The left side shell of a lobby robot is a thin, curved plastic skin that must be fixed to a 6 mm aluminium plate at shoulder height, with no screw showing outside. Positions are from the robot's vertical centre axis, to the left and to the rear. The plate has M4 threads at 172 left, 100 rear and at 160 left, 135 rear, reached from above. The shell's inside is about 212 mm left at 118 rear, and 194 mm left at 146 rear. A bearing housing on the plate ends 88 mm to the rear. Formed shells vary by some tenths and grow with warmth. The lower hem stands on rubber, so this joint is what holds the shell in place against a 50 N push.

With no screw allowed outside, the block is bonded inside the shell and screwed down to the plate. It is printed flat in ABS, so the shell's curve comes straight from the drawing.

It stands 14 mm high. From about 109 mm to the rear, its outer edge follows the inside of the shell with 0.15 mm for glue. Ahead of that the edge is straight, at 216 mm left, and stands clear of the shell, by about 8 mm at its front end. A formed shell can lie some tenths off the drawn curve, so the block is screwed to a master frame while it is bonded, with a gap-filling methacrylate. It begins 90 mm to the rear, 2 mm behind the bearing housing, and ends at 146 mm, which takes in both threads.

The two holes are 5.5 mm for M4 screws, so the shell can settle by 0.75 mm before it is tightened. M4 × 20 screws pass the 14 mm and fill the plate's 6 mm of thread. Their heads squeeze the block through its full height, so it is printed solid.

CAD program (CadQuery, mm):

```python
"""Left shoulder block."""

from math import cos, hypot, pi, sin
import cadquery as cq

UP = (0, 0, 1)
WALL = 3
BOND = 0.15  # glue line
SHELL_HOLE = 5.5  # M4, with room for the shells to grow
BODY_ROWS = [
    (30, 344, 0, -344, 344, 2, None),
    (100, 346, 0, -346, 346, 2, None),
    (170, 348, 0, -348, 348, 2, None),
    (240, 351, 0, -351, 351, 2, None),
    (310, 350, 0, -350, 350, 2, None),
    (390, 332, -6, -339, 326, 2, None),
    (470, 309, -10, -322, 298, 2, None),
    (550, 285, -6, -306, 276, 2, ((90, -299), (165, -252), (228, -182), (270, -98))),
    (620, 267, 2, -300, 260, 2, ((92, -297), (152, -257), (203, -176), (249, -92))),
    (670, 256, 10, -299, 251, 2, ((94, -299), (147, -276), (187, -178), (236, -88))),
    (697, 251, 14, -301, 246, 2, ((95, -301), (144, -298), (181, -180), (230, -84))),
    (730, 245, 19, -270, 241, 2, ((95, -270), (145, -270), (177, -168), (224, -76))),
    (790, 234, 28, -213, 231, 2.1, ((95, -213), (144, -213), (172, -136), (215, -56))),
    (850, 221, 40, -156, 222, 2.2, ((92, -156), (134, -156), (166, -96), (204, -30))),
    (910, 208, 58, -99, 214, 2.4, ((64, -99), (118, -82), (162, -44), (194, 4))),
    (970, 196, 84, -50, 208, 2.7, ((60, -48), (114, -32), (156, -2), (185, 38))),
    (1030, 188, 100, -20, 204, 2.8, ((58, -18), (110, -2), (150, 26), (178, 60))),
    (1090, 182, 110, 0, 200, 2.8, ((56, 2), (106, 16), (146, 42), (172, 74))),
]
SKIN_HEIGHTS = range(120, 1021, 18)
BLOCK_H = 14
SHELF_Z, SHELF_T = 762, 6
SHELF_TOP = SHELF_Z + SHELF_T
SIDE_BLOCK_SCREWS = [(172, 100), (160, 135)]


def blend(t, four):
    """A point on the smooth curve that four guide points steer."""
    weights = ((1 - t) ** 3, 3 * t**3 - 6 * t * t + 4, -3 * t**3 + 3 * t * t + 3 * t + 1, t**3)
    return tuple(sum(w * v for w, v in zip(weights, values)) / 6 for values in zip(*four))


def guide_ring(z, half, widest, front, back, full, chest):
    """Twenty guide points round one row of the body, from the front through the left."""
    grow, points = 3 / (2 + cos(pi / 10)), []
    for i in range(11):
        s, c = sin(i * pi / 10) * (i < 10), cos(i * pi / 10)
        if i >= 5:
            points.append((grow * half * s ** (2 / full), widest + grow * (back - widest) * abs(c) ** (2 / full)))
        else:
            points.append(((0, front), *chest)[i] if chest else (grow * half * s, widest + grow * (front - widest) * c))
    return points + [(-x, y) for x, y in points[9:0:-1]]


def body_ring(z, count=60):
    """Points round the skin at height z, from the middle of the back."""
    low, high = 1, len(BODY_ROWS) - 2
    for _ in range(30):
        row = (low + high) / 2
        near = BODY_ROWS[int(row) - 1:int(row) + 3]
        low, high = (row, high) if blend(row % 1, [r[:1] for r in near])[0] < z else (low, row)
    guides = [blend(row % 1, four) for four in zip(*(guide_ring(*r) for r in near))]
    turns = [10 + 20 * i / count for i in range(count)]
    return [cq.Vector(*blend(u % 1, [guides[(int(u) + k) % 20] for k in (-1, 0, 1, 2)]), z) for u in turns]


def loop(points):
    edge = cq.Edge.makeSpline(points, periodic=True, parameters=list(range(len(points) + 1)))
    return cq.Wire.assembleEdges([edge])


def bell(out=0.0):
    """The body as one solid, grown by out."""
    sections = []
    for z in SKIN_HEIGHTS:
        fine, points = body_ring(z, 240), []
        for i, above in enumerate(body_ring(z + 0.5)):
            way = (fine[4 * i + 1] - fine[4 * i - 1]).cross(cq.Vector(UP)).normalized()
            points.append(fine[4 * i] + way * (out * hypot(1, (above - fine[4 * i]).dot(way) / 0.5)))
        sections.append(loop(points))
    return cq.Solid.makeLoft(sections)


def lining():
    """The room inside the shells, less the glue line."""
    return cq.Workplane(obj=bell(-WALL - BOND))


def make_left_shoulder_block():
    return (
        cq.Workplane("XY", origin=(0, 0, SHELF_TOP))
        .polyline([(164, 90), (216, 90), (216, 146), (149, 146), (149, 130)])
        .close()
        .pushPoints(SIDE_BLOCK_SCREWS)
        .circle(SHELL_HOLE / 2)
        .extrude(BLOCK_H)
        .intersect(lining())
    )


result = make_left_shoulder_block()
```
